At the tip of each drone arm a motor mount and a speed controller need a housing against downwash, sun and the worst of the rain. Thrust doesn't pass through it.

Measure from the point where the arm's axis (x, hub at -x) crosses the upright rotor axis. The arm is a round tube, 41.0 mm across at x -100 and 40.5 at x -60, ending at -23.5. The motor mount goes in from above: a 100 mm disc at heights 20 to 24, with a block 48 mm wide from x -50 to -19 that reaches down to -24. Over it turns a 104 mm ring, from height 28 up. From below comes a cover, 90 mm across up to height -25, whose 95 mm lip presses upward at -47. Channels 4 mm wide cross its underside, through lip and side, up to height -38; they are open below. Motor leads loop out to radius 66 at heights 2 to 8.

240 a year.

A hollow bowl with a side neck and no load suits rotomoulding in PA6, with a 2 mm wall. The mould parts through the neck; mouth, hatch and neck bore are milled afterwards, because those are the fits.

The bowl is 146 mm across, which leaves 5 mm outside the looped leads, and 82 mm high, from -47 to 35. Its sides are arcs, so they release from the mould, and the lower edge is rounded by 18 mm.

The mouth is 115 mm. It passes the 100 mm mount and stays 5.5 mm clear of the turning ring; rain can get in there, so what lies inside must stand it. The bowl needs no drain hole: the cover's channels open 7 mm high above its floor, and the water runs out through them. The hatch is 91 mm: half a millimetre round the cover, with 2 mm of floor resting on its lip.

The neck reaches x -100 and is bored to 41.2 mm, at least 0.1 mm a side for adhesive. That leaves 1.4 mm of wall. A 3.2 mm hole at x -92 takes a screw that holds the pod while the bond cures.

The part in CadQuery (millimetres):

```python
"""Pod."""

import math
import cadquery as cq

TAPPING_HOLE = 3.2
POD_R, POD_TOP, POD_FLOOR, POD_WALL = 73, 35, -47, 2
POD_UPPER_ARC, POD_LOWER_ARC, POD_FOOT_ROUND, POD_LIP_ROUND = 58, 75, 18, 3.5
POD_MOUTH, POD_HATCH = 115, 91
NECK_D, NECK_END, NECK_BLEND, NECK_BORE, NECK_SCREW = 44, -100, 12, 41.2, -92


def pod_form(wall):
    """The closed moulding: its outside, or with a wall its inside."""
    top, floor, belly = POD_TOP - wall, POD_FLOOR + wall, POD_R - wall
    upper, lower = POD_UPPER_ARC - wall, POD_LOWER_ARC - wall
    lip = (belly - upper + math.sqrt(upper ** 2 - top ** 2), top)
    heel = (belly - lower + math.sqrt(lower ** 2 - floor ** 2), floor)
    lip_angle = math.degrees(math.asin(top / upper))
    heel_angle = math.degrees(math.asin(-floor / lower))
    section = (
        cq.Sketch()
        .arc((belly - upper, 0), upper, 0, lip_angle)
        .segment(lip, (0, top))
        .segment((0, top), (0, floor))
        .segment((0, floor), heel)
        .arc((belly - lower, 0), lower, -heel_angle, heel_angle)
        .assemble()
        .vertices("<Y except <X")
        .fillet(POD_FOOT_ROUND - wall)
        .reset()
        .vertices(">Y except <X")
        .fillet(POD_LIP_ROUND - wall)
        .reset()
    )
    neck = (
        cq.Workplane(cq.Plane((NECK_END + 1.2 * wall, 0, 0), (0, 0, -1), (1, 0, 0)))
        .circle(NECK_D / 2 - wall)
        .extrude(50)
    )
    return (
        cq.Workplane("XZ")
        .placeSketch(section)
        .revolve(360, (0, 0, 0), (0, 1, 0))
        .union(neck)
        .edges("%BSPLINE")
        .fillet(NECK_BLEND + wall)
    )


pod = (
    pod_form(0)
    .cut(pod_form(POD_WALL))
    .cut(cq.Workplane("XY").circle(POD_MOUTH / 2).extrude(2 * POD_TOP))
    .cut(cq.Workplane("XY").circle(POD_HATCH / 2).extrude(2 * POD_FLOOR))  # hatch of the speed controller
    .cut(cq.Workplane("YZ", origin=(NECK_END, 0, 0)).circle(NECK_BORE / 2).extrude(40, both=True))
    .cut(cq.Workplane("XY", origin=(NECK_SCREW, 0, 0)).circle(TAPPING_HOLE / 2).extrude(NECK_D))
)

result = pod
```
